- Carries the battery cell under a small indoor drone and protects it in hard landings. The cell is changed by hand, without tools.
- Datum: centre of the craft, on the frame's underside; x right, y to the rear, z up. The floor is at z = -10.5.
- Cell: soft pouch, 17 wide, 31.5 long, 6.5 thick, centred, top at z = -0.7. It goes in from the rear, where its leads leave.
- Frame: a bar 8 mm wide along x at y = 0, and two M2 screws at (-14.7, -15.3) and (14.7, 15.3), with nuts below.
- A foam pad, 13 × 7 mm, is glued under the bar. Squeezed from 1 mm to 0.7 mm, it holds the cell down.
- Two 1.4 mm battery wires, one above the other, run rearward along the right side and get tugged at their plug.
- At rest it stays at least 2 mm off the floor.
- Worst landing: 96 N from below, as if the feet took nothing.
- One a year, for dry rooms.

A tray with a spring latch, ears and a wire clip in one piece, made once, suits sintered PA12. It is built floor down, so the latch bends along the layers.

Side walls 1 mm thick reach up to the frame's bar. Two patches of 1 × 8 mm take the landing at 96 / 16 = 6 MPa, and the pouch is bypassed. The floor is 0.8 mm thick and lies 2.5 mm above the ground.

The cell has 0.5 mm of play on each side and meets a front wall. Behind it rises a barb 1.2 mm high on a tongue 9 mm wide, cut free by two slits. The passing cell bends the tongue over 8.5 mm, a strain of 1.5 × 0.8 × 1.2 / 8.5² = 2 %. The barb's ramp lets the cell in. Its 60° front face lets a thumb push the cell out through a 10 mm notch at the front.

Ears 1.2 mm thick are clamped between frame and nuts. A clip with a 1.3 mm slot pinches the two wires.

The model, in CadQuery:

```python
"""Cell cradle. The cell slides in from the rear, against the front wall, and the latch rises behind it; z = 0 is the floor's upper face."""

import math
import cadquery as cq

SCREW_X, SCREW_Y = 14.7, 15.3
SCREWS = [(-SCREW_X, -SCREW_Y), (SCREW_X, SCREW_Y)]
SCREW_HOLE = 2.2
CELL_W = 17
CELL_L = 31.5
CELL_T = 6.5
CELL_GAP, CELL_SIDE_PLAY, CELL_END_PLAY = 0.7, 0.5, 0.2  # above, a tenth of its thickness is left for swelling
CRADLE_WALL, CRADLE_FLOOR, CRADLE_EDGE = 1, 0.8, 1.2  # its floor is the skid of a hard landing, and its walls take that past the cell
CRADLE_X, CRADLE_Y = CELL_W / 2 + CELL_SIDE_PLAY, CELL_L / 2 + CELL_END_PLAY  # inside, from the middle
EAR_D, EAR_T = 5.4, 1.2  # clamped between the frame and the two screws' nuts
THUMB_W, THUMB_DEPTH = 10, 7  # the cell is pushed out here
LATCH_W, LATCH_L, LATCH_SLIT = 9, 8, 0.6  # a tongue of the floor, which only the passing cell bends down
BARB_H, BARB_LAND, BARB_RAMP = 1.2, 0.6, 2.4
BARB_HOLD_ANGLE = 60  # of the face behind the cell: a thumb pushes the cell out over it
LEAD_CLIP_Y, LEAD_CLIP_L, LEAD_CLIP_H = 4, 5, 4.4  # takes the pull on the battery lead
BATTERY_LEAD_D = 1.4  # 22 AWG silicone wire

top, outer, front, rear = CELL_T + CELL_GAP, CRADLE_X + CRADLE_WALL, -CRADLE_Y - CRADLE_WALL, SCREW_Y + EAR_D / 2
from_y = (True, False, False)
crest = BARB_H / math.tan(math.radians(BARB_HOLD_ANGLE))
barb = crest + BARB_LAND + BARB_RAMP

cradle = (
    cq.Workplane("XY", origin=(0, front, -CRADLE_FLOOR))
    .box(2 * outer, rear - front, top + CRADLE_FLOOR, centered=from_y)
    .edges("|Y and <Z")
    .fillet(CRADLE_EDGE)
)
ears = (
    cq.Workplane("XY", origin=(0, 0, top))
    .pushPoints(SCREWS)
    .circle(EAR_D / 2)
    .extrude(-EAR_T)
    .pushPoints([(x / 2, y) for x, y in SCREWS])
    .rect(SCREW_X, EAR_D)
    .extrude(-EAR_T)
)
cell_space = cq.Workplane("XY", origin=(0, -CRADLE_Y, 0)).box(2 * CRADLE_X, 2 * rear, top, centered=from_y)
cradle = (
    cradle.union(ears)
    .cut(cell_space)
    .edges("|Z")
    .edges(">Y")
    .filter(lambda e: abs(e.Center().x) < outer - CRADLE_WALL / 2)
    .chamfer(CRADLE_WALL / 2)  # leads the cell in
)

guard = cq.Workplane("XY", origin=(0, CELL_L / 2, -CRADLE_FLOOR)).box(
    2 * (outer - CRADLE_EDGE), barb, CRADLE_FLOOR, centered=from_y
)  # the floor runs on beside the tongue's end and guards it
slit_x = (LATCH_W + LATCH_SLIT) / 2
openings = (
    cq.Workplane("XY", origin=(0, 0, -CRADLE_FLOOR))
    .pushPoints([(0, front)])
    .slot2D(2 * THUMB_DEPTH, THUMB_W, 90)
    .pushPoints([(-slit_x, CRADLE_Y), (slit_x, CRADLE_Y)])
    .slot2D(2 * LATCH_L, LATCH_SLIT, 90)
    .extrude(top + CRADLE_FLOOR)
)
latch_barb = (
    cq.Workplane("YZ", origin=(0, CELL_L / 2, 0))
    .polyline([(0, 0), (barb, 0), (crest + BARB_LAND, BARB_H), (crest, BARB_H)])
    .close()
    .extrude(LATCH_W / 2, both=True)
)

slot = BATTERY_LEAD_D - 0.1
lead_clip = (
    cq.Workplane("XZ", origin=(CRADLE_X, LEAD_CLIP_Y, -CRADLE_FLOOR))
    .polyline([
        (0, 0),
        (2 * CRADLE_WALL + slot, 0),
        (2 * CRADLE_WALL + slot, LEAD_CLIP_H),
        (CRADLE_WALL + slot, LEAD_CLIP_H),
        (CRADLE_WALL + slot, CRADLE_FLOOR),
        (CRADLE_WALL, CRADLE_FLOOR),
        (CRADLE_WALL, LEAD_CLIP_H),
        (0, LEAD_CLIP_H),
    ])
    .close()
    .extrude(LEAD_CLIP_L / 2, both=True)
)
screw_holes = (
    cq.Workplane("XY", origin=(0, 0, top))
    .pushPoints(SCREWS)
    .circle(SCREW_HOLE / 2 + 0.1)
    .extrude(-EAR_T)
)

result = cradle.union(guard).cut(openings).union(latch_barb).union(lead_clip).cut(screw_holes)
```
